- Half of the shell of a 132 mm desktop globe; it carries the printed map and is what the customer looks at.
- Datum: the globe's centre, pole upward.
- It sits on an ABS hub, 28 mm across, whose dome has a radius of 64.5 mm. The hub has a 4.9 mm pilot on the axis and a 2.9 mm key pin 11 mm from it, both ending flush with the globe's surface.
- A 6.5 mm shaft enters at the equator and stands still while the globe spins; at least 1.5 mm must stay free on each side of it.
- Each half's map must line up with its hub within about half a degree.
- A micro servo spins it, so it should be light.
- Dusted by hand; no money for injection moulds.
- 100 a year.

Gloss ABS sheet, vacuum-formed over a dome, gives a smooth shell for the price of a simple tool, and ABS can be solvent-cemented to the ABS hub. The wall is 1.5 mm, which fits between the hub's 64.5 mm dome and the 66 mm surface, and one half weighs about 39 g. A hemisphere has twice the area of the flat circle it is drawn from, so the sheet must be 3 mm thick to leave 1.5 mm on average. Merely draped, it would stay thicker at the pole and leave the hub's pins below the surface, so the hot sheet is blown into a bubble before the dome goes in. The wall at the pole and at the rim is still to be measured on the first shells.

The shell is trimmed 5 mm short of the equator. With its twin that leaves a 10 mm slot, so the shaft has 1.75 mm on each side. The shape has no undercut and lifts straight off the dome.

A 5 mm hole at the pole and a 3 mm hole 11 mm away take the hub's pins with 0.1 mm of play. That centres the shell and holds its meridian within about ±0.5°. Both are drilled from the outside, with the shell standing on its trimmed edge in a jig, so the drill breaks out on the inside. A 0.4 mm lead-in there takes off the burr, and the outside stays clean.

CAD program (OpenSCAD, mm):

```openscad
// Hemisphere. Trimmed back from the equator by half the slot through which the
// tilt shaft enters. The key hole lies on the same meridian of both maps.

$fn = 96;
GLOBE_FN = 144;

LEAD_IN = 0.4;
GLOBE_D = 132;
SLOT = 10;
SHELL_T = 1.5;
POLE_HOLE_D = 5;
KEY_HOLE_D = 3;
KEY_R = 11;
POLE_HOLES = [[0, POLE_HOLE_D], [KEY_R, KEY_HOLE_D]];  // y, diameter

module shell() {
    rotate_extrude($fn = GLOBE_FN)
        intersection() {
            difference() {
                circle(d = GLOBE_D, $fn = GLOBE_FN);
                circle(r = GLOBE_D / 2 - SHELL_T, $fn = GLOBE_FN);
            }
            translate([0, SLOT / 2])
                square(GLOBE_D);
        }
}

module pole_hole(y, d) {
    z = sqrt(pow(GLOBE_D / 2 - SHELL_T, 2) - y * y);  // z inside
    mouth_r = d / 2 + LEAD_IN + SHELL_T;
    translate([0, y, z - SHELL_T]) {
        cylinder(d = d, h = 3 * SHELL_T);
        cylinder(r1 = mouth_r, r2 = 0, h = mouth_r);
    }
}

difference() {
    shell();
    // Pole hole and key hole, each with a lead-in on the inside
    for (hole = POLE_HOLES)
        pole_hole(hole[0], hole[1]);
}
```
